We need the lower half of the hub of a small folding table tripod. Datum: hub axis and seam plane, z up.

- The upper half meets it at z 0 on Ø32. It has three Ø1.6 pilot holes at radius 11, midway between the legs.
- Three legs stand 120° apart. Each turns on a loose pin, 2 x 14 mm, whose axis lies in the seam plane, tangential, 12.5 mm from the hub axis. The upper half holds the top half of each pin.
- Each leg's tongue is 8.4 mm wide with a rounded end of 3.5 mm radius. It swings from straight down to 70° outward.
- Shut, the leg bodies begin 6.2 mm below the seam.
- The tripod bolt's head, 11.1 mm across flats, ends at z 0.6 and must not drop.

Standing under the heaviest load, a leg presses its pin down with up to 80 N. Dry outdoor use, 100,000 a year.

The piece has to trap three pins and a bolt head, and let the legs swing through it. I mould it in glass-filled nylon, opened along the hub axis, so that slots, wells and grooves need no slides.

It is 5.5 mm deep, which leaves 0.7 mm to the shut legs. Three open slots, 8.8 mm wide at the seam, give each tongue 0.2 mm a side. Half-round grooves in the seam face carry the pins. Each pin bears on 2.6 mm either side of its slot: 80 / (2 × 2.6 × 2) = 8 MPa, little for this nylon.

The middle is cored from below to a 2 mm floor. A low boss on that floor ends 0.1 mm under the bolt head. Three screws sit in Ø4.4 wells with 2.2 mm of plastic under their heads. Six small blind holes core out the thick flanks.

The part in OpenSCAD (millimetres):

```openscad
// Hub bottom. The seam plane, z 0 in the brief, lies at z = 34 here.

$fn = 96;

DRAFT = 1;
FINE_DRAFT = 0.6;
WALL = 2;
SEAM = 0.1;
PLAY = 0.2;
M2_CLEAR = 2.2;
HUB_D = 33.5;
HUB_SEAM_D = 32;
HUB_FOOT_D = 29.5;
HUB_LOW = 28.5;
HUB_TOP = 42;
PIVOT_R = 12.5;
PIVOT_Z = 34;
LEG_ANGLES = [90, 210, 330];
LEG_R = 16;
TONGUE_W = 8.4;
LEG_PIN_D = 2;
LEG_PIN_L = 14;
STUD_L = 7.9;
STUD_AF = 11.1;
STUD_HEAD = 4;
STUD_PROUD = 4.5;
HUB_SCREW_R = 11;
HUB_SCREW_Z = 31.8;

LEG_TOP = LEG_R - PIVOT_R;
STUD_SEAT = HUB_TOP + STUD_PROUD - STUD_L;
FOOT_ROUND = 0.8;
EPS = 0.01;

slot = TONGUE_W / 2 + PLAY;

// A round boss or hole, d wide at z0, that narrows upwards by the draft.
// It starts EPS below z0, on the same taper.
module rise(d, z0, z1, draft = DRAFT) {
    translate([0, 0, z0 - EPS])
        cylinder(h = z1 - z0 + EPS,
                 r1 = d / 2 + EPS * tan(draft),
                 r2 = d / 2 - (z1 - z0) * tan(draft));
}

module at_polar(r, a) {
    rotate([0, 0, a]) translate([r, 0, 0]) children();
}

module body() {
    lean = atan((HUB_SEAM_D - HUB_FOOT_D) / 2 / (PIVOT_Z - HUB_LOW));
    round_x = HUB_FOOT_D / 2 - FOOT_ROUND * tan((90 - lean) / 2);
    round_z = HUB_LOW + FOOT_ROUND;
    steps = 16;

    rotate_extrude()
        polygon(concat(
            [[0, HUB_LOW]],
            [for (i = [0 : steps])
                let (a = -90 + (90 - lean) * i / steps)
                [round_x + FOOT_ROUND * cos(a), round_z + FOOT_ROUND * sin(a)]],
            [[HUB_SEAM_D / 2, PIVOT_Z], [0, PIVOT_Z]]
        ));
}

// Opens the hub for a leg on +x; all its sides have the fine draft.
module leg_slot() {
    x0 = PIVOT_R - LEG_TOP - 0.5;
    taper = tan(FINE_DRAFT);
    height = PIVOT_Z - HUB_LOW + 2 * EPS;
    low = [HUB_D - x0 + 2 * EPS * taper, 2 * (slot + 0.06) + 2 * EPS * taper];
    narrowing = 2 * height * taper;

    translate([(x0 + HUB_D) / 2, 0, HUB_LOW - EPS])
        linear_extrude(height, scale = [1 - narrowing / low[0], 1 - narrowing / low[1]])
            square(low, center = true);
}

module pin_groove() {
    translate([PIVOT_R, 0, PIVOT_Z])
        rotate([90, 0, 0])
            cylinder(h = LEG_PIN_L + 2 * SEAM, d = LEG_PIN_D, center = true);
}

difference() {
    union() {
        body();
        rise(STUD_AF - 3, PIVOT_Z, STUD_SEAT - STUD_HEAD - SEAM);  // backs the head of the stud
    }

    rise(2 * (PIVOT_R - LEG_TOP - WALL - 0.4), HUB_LOW, PIVOT_Z - WALL);

    for (a = LEG_ANGLES) {
        rotate([0, 0, a]) {
            leg_slot();
            pin_groove();
        }

        // coring
        for (side = [37, -37])
            at_polar(HUB_SCREW_R - 0.2, a + side)
                rise(2.6, HUB_LOW, PIVOT_Z - WALL);

        // screws
        at_polar(HUB_SCREW_R, a + 60) {
            rise(4.4, HUB_LOW, HUB_SCREW_Z);
            rise(M2_CLEAR, HUB_SCREW_Z, PIVOT_Z + EPS, 0);
        }
    }
}
```
